This part carries one motor of a quadcopter out from the body. Datum is the aircraft's centre, in mm. The motor axis is at (166, 134), and the arm runs inward from it at 34° to the x axis.

Its root is clamped between two flat plates by M3 screws at (21, 31) and (9.6, 36). The plates' support ends about 170 mm from the motor. Stay beyond x = 0, where the opposite arm begins, and beyond y = 20, where other screws sit. A side brace is screwed on underneath, M3 at (126.5, 95.9) and (120.3, 91.7).

The motor, 37 mm across, takes M3 screws from below at 45° to the arm, on a 16 or 19 mm circle or a 19 mm square. A turning screw head, 5.7 mm wide, stands 1 mm below its foot.

Thrust is 35 N upward at most, motor and propeller weigh 130 g, and hover starts at 5,500 rpm. Expect crashes. One part must serve left and right corners: 12,000 a year.

Stiffness sets the section and crashes set the alloy. I take aluminium 7075-T6, 7.5 mm thick, routed from plate and anodised. It is flat and the same from both faces, so turning it over gives the other hand.

The arm tapers from about 17 mm at the root to 12 mm at the motor, as the bending moment does. Four windows, 7.5 mm wide with 3 mm ribs between them, lighten it. The worst section is at the innermost window, where 8.5 mm of metal is left: 35 N × 141.5 mm / 79.7 mm³ = 62 MPa, against about 500 at yield. The motor lifts about 2.5 mm, which puts the first resonance near 50 Hz, or 3,000 rpm, below hover.

Four slots run from 8 to 13.4 mm radius and cover all three motor patterns. An 8 mm hole clears the turning screw. The pierced point reaches 27 mm from the axis, 8.5 mm beyond the motor, and takes a knock on the arm's end before the motor does. A lug on one side carries the brace screws.

The model, in FreeCAD:

```python
"""Arm. x runs outward from the motor's axis. Turned over, it serves the other hand."""

import math
import FreeCAD as App
import Part
from FreeCAD import Vector

MOTOR_X, MOTOR_Y = 166, 134
ARM_ANGLE = 34  # from the transverse axis
ARM_T = 7.5
M3_CLEAR = 3.2
MID_POST = (9.6, 36)
CLAMP_SCREW = (21, 31)
BRACE_SCREWS = [(-54, -9.5), (-61.5, -9.5)]  # along and across the arm, from the motor
SMALL_MOTOR_CIRCLE = 16
MOTOR_SQUARE = 19  # the pads' slots run out to a square of this side
ARM_WINDOWS, ARM_WINDOW_W, ARM_RIB, ARM_WINDOW_US = 4, 7.5, 3, (-144, -22)  # lighten the arm


def rounded(corners):
    """A polygon of (x, y, corner radius)."""
    points, bends = [Vector(x, y, 0) for x, y, _ in corners], []
    for k, (p, (_, _, radius)) in enumerate(zip(points, corners)):
        back, on = (points[k - 1] - p).normalize(), (points[(k + 1) % len(points)] - p).normalize()
        half = math.acos(max(-1, min(1, back.dot(on)))) / 2
        leg = radius / math.tan(half)
        middle = p + (back + on).normalize() * (radius / math.sin(half) - radius)
        bends.append((p + back * leg, middle, p + on * leg, back))
    edges = []
    for k, (start, middle, end, back) in enumerate(bends):
        last = bends[k - 1][2]
        if (start - last).Length > 1e-6:
            assert (start - last).dot(back) < 0, f"no room for the radius at {corners[k]}"
            edges.append(Part.LineSegment(last, start).toShape())
        if (end - start).Length > 1e-6:
            edges.append(Part.Arc(start, middle, end).toShape())
    return Part.Face(Part.Wire(edges))


def turned(x, y, degrees):
    c, s = math.cos(math.radians(degrees)), math.sin(math.radians(degrees))
    return x * c - y * s, x * s + y * c


def on_arm(x, y):
    """A point of the frame, along and across the rear left arm."""
    return turned(x - MOTOR_X, y - MOTOR_Y, -ARM_ANGLE)


pad = [(20.5, 6, 16), (13.4, 8.8, 2), (12.2, 12.8, 2.8), (7, 12.8, 4), (0, 8.4, 4), (-7, 12.8, 4), (-12.6, 12.8, 3), (-13.8, 7.5, 3), (-19, 6, 12)]
root = [(-166, 8.3, 10), (*on_arm(13.5, 41.3), 3), (*on_arm(6, 41), 4), (*on_arm(0.1, 33), 2), (*on_arm(0.1, 22), 2),
        (*on_arm(17.5, 22), 4), (-166, -8.5, 0)]
lug = [(-74, -7, 8), (-65, -13.8, 3), (-50.5, -13.8, 3), (-47, -6.5, 3)]
slot_in, slot_out = SMALL_MOTOR_CIRCLE / 2, MOTOR_SQUARE / math.sqrt(2)
window_pitch = (ARM_WINDOW_US[1] - ARM_WINDOW_US[0] + ARM_RIB) / ARM_WINDOWS
up = Vector(0, 0, ARM_T)

arm = rounded([(28.3, 0, 2)] + pad + root + lug + [(u, -v, r) for u, v, r in reversed(pad)]).extrude(up)

cuts = [rounded([(14, -5, 1.6), (24, 0, 1.6), (14, 5, 1.6)]).extrude(up)]
cuts.append(Part.makeCylinder(4, ARM_T))  # clears the shaft's end screw

r = M3_CLEAR / 2
slot = Part.Face(Part.Wire([
    Part.LineSegment(Vector(slot_in, -r, 0), Vector(slot_out, -r, 0)).toShape(),
    Part.Arc(Vector(slot_out, -r, 0), Vector(slot_out + r, 0, 0), Vector(slot_out, r, 0)).toShape(),
    Part.LineSegment(Vector(slot_out, r, 0), Vector(slot_in, r, 0)).toShape(),
    Part.Arc(Vector(slot_in, r, 0), Vector(slot_in - r, 0, 0), Vector(slot_in, -r, 0)).toShape(),
])).extrude(up)
for angle in (45, 135, 225, 315):
    cuts.append(slot.rotated(Vector(0, 0, 0), Vector(0, 0, 1), angle))

for i in range(ARM_WINDOWS):
    u0 = ARM_WINDOW_US[0] + i * window_pitch
    u1 = u0 + window_pitch - ARM_RIB
    v = ARM_WINDOW_W / 2
    cuts.append(rounded([(u0, -v, 2.5), (u1, -v, 2.5), (u1, v, 2.5), (u0, v, 2.5)]).extrude(up))

for x, y in [on_arm(*MID_POST), on_arm(*CLAMP_SCREW), *BRACE_SCREWS]:
    cuts.append(Part.makeCylinder(M3_CLEAR / 2, ARM_T, Vector(x, y, 0)))

result = arm.cut(cuts)
Part.show(result)
```
